- Carries the weight plates on one end of a barbell and lets them turn on it.
- Plates: bore 50.4 to 51 mm, 50 kg a side; a spring clip for 48 mm holds them.
- Space along the bar: 301 mm between the carriage's flange and the end washer. The sleeve, with its bushes, must turn freely there.
- A plastic bush fits each end: spigot 44.1 mm across and 20 mm long, flange 48 mm across and 3 mm thick.
- Each bush has one barb, 5 mm wide, that stands 0.8 mm out of the spigot from 11 to 15 mm behind the flange. It must catch, and be releasable from outside.
- Load: 490 N, spread or in the middle.
- Plates scrape along it at every change.
- 4,000 a year.

Clip and bush flange both ask for 48 mm outside, which leaves 2.4 mm in the tightest plate. The spigot wants a light press in a 44 mm bore, so the wall is 2 mm. Strength is no issue: with 490 N in the middle of the 274 mm between the bushes' bearing points, the tube sees about 11 MPa. I use S355 stock tube.

The two flanges take 6 mm of the 301 mm. A length of 294 mm leaves 1 mm of end play, so the sleeve turns without rubbing hard.

Each end has one 7 mm hole, 13.3 mm in. It spans the barb's 11 to 15 mm, and a pin pushed through it frees the bush. Snapped bushes need no glue and can be changed.

The tube is sawn, drilled and plated with nickel and chrome, and the bushes go in after the plating. Powder coat is the wrong finish here: the plates would scrape it down to bare steel, and some 0.07 mm of it on the wall of the bore would turn the bushes' 0.1 mm press into about 0.24 mm. The plating stands the scraping and takes no more than a few hundredths of a millimetre off the bore.

CAD program (OpenSCAD, mm):

```openscad
// Plate sleeve, plated with nickel and chrome.

$fn = 96;

SLEEVE_D = 48;  // takes Olympic plates, bore 50.4
SLEEVE_T = 2;
PLATE_SLEEVE_L = 294;
BARB_AT = 11;
BARB_HOLE = 7;  // in the sleeve: pressing the barb in through it frees the bush
BARB_HOLE_AT = BARB_AT + 2.3;
SIDES = [-1, 1];  // the sleeve's two ends, along z

module make_sleeve(length) {
    difference() {
        linear_extrude(length, center = true)
            difference() {
                circle(d = SLEEVE_D);
                circle(r = SLEEVE_D / 2 - SLEEVE_T);
            }
        for (k = SIDES)
            translate([0, 0, k * (length / 2 - BARB_HOLE_AT)])
                rotate([-90, 0, 0])
                    cylinder(d = BARB_HOLE, h = SLEEVE_D);
    }
}

make_sleeve(PLATE_SLEEVE_L);
```
